When a hoist button is pressed, this slide carries a contact bar down on to two fixed contacts.

Datum: underside of the contact plate, slide's axis, z up, at rest.
- Button foot: flat, at z 10.5, comes down 5 mm. It is hollow and meets the slide only at x -1.7 to -0.1. At rest a small gap must remain.
- Plate: slot 7.8 mm in x, 3.8 mm in y.
- Switch case: guide 7.4 × 5.5 mm (x, y) from z -1.5 to -17; above it an opening 3.5 mm wide in y.
- Contact bar: 4 mm wide, 1 mm thick, lying along y, underside at z -11. It must be able to lift 1.2 mm against its spring.
- Contact spring above the bar: 3 mm inside diameter, 7 mm long as fitted.
- Return spring below: 3.3 mm inside diameter, 11 mm long, standing on z -23.
- About 5 N in all, 2 million strokes, arcs close by.
- 180,000 a year.

The slide must not swell and stick in its guide, so I choose glass-filled PBT, which takes up little moisture, in a flame-retardant grade. It is injection moulded and pulled along its window.

The foot presses off centre, which tries to tilt the slide. The body is therefore 10.5 mm tall and nearly fills the guide at 7 × 5 mm. That height still leaves the full 5 mm of stroke.

The nose is 7 × 3 mm and ends at z 9.9, 0.6 mm below the foot, so the return spring always brings the slide fully home.

A window from z -3 to -11 takes the bar and its spring. It is 4.4 mm wide, which gives the bar 0.2 mm on each side and leaves side walls of 1.3 mm. They carry only 5 N. The bar rests on the window's floor and can lift off it once the contacts meet.

Pips of 2.4 mm diameter, in the window's top and under the body, keep both springs central.

CAD program (CadQuery, mm):

```python
"""NO plunger."""

import cadquery as cq

FLOOR = 20.3
LEGEND_T = 1.2
HEAD_Z = FLOOR + LEGEND_T
STROKE = 5
STEM_END = -13.5
FREE_PLAY = 0.2
CARRIER_T = 2.5
CHAMBER = (-1.5, -17)
PLUNGER_T = 7
PLUNGER_W = 5
NOSE_W = 3
NOSE_GAP = 0.6
WINDOW = (-3, -11)
BRIDGE_W = 4
PIP_D = 2.4
PIP_H = 0.5
PLUNGER_END = CHAMBER[1] + STROKE
pip_z = WINDOW[0]

body = (
    cq.Workplane("XY", origin=(0, 0, PLUNGER_END))
    .rect(PLUNGER_T, PLUNGER_W)
    .extrude(CHAMBER[0] - PLUNGER_END)
)
nose = (
    cq.Workplane("XY", origin=(0, 0, CHAMBER[0]))
    .rect(PLUNGER_T, NOSE_W)
    .extrude(HEAD_Z + STEM_END + CARRIER_T - NOSE_GAP - CHAMBER[0])
)
window = (
    cq.Workplane("XY", origin=(0, 0, WINDOW[1]))
    .rect(BRIDGE_W + 2 * FREE_PLAY, PLUNGER_W)
    .extrude(WINDOW[0] - WINDOW[1])
)
result = body.union(nose).cut(window)

for z in (pip_z, PLUNGER_END - PIP_H):
    pip = cq.Workplane("XY", origin=(0, 0, z)).circle(PIP_D / 2).extrude(PIP_H, both=True)
    result = result.union(pip)  # spring seats
```
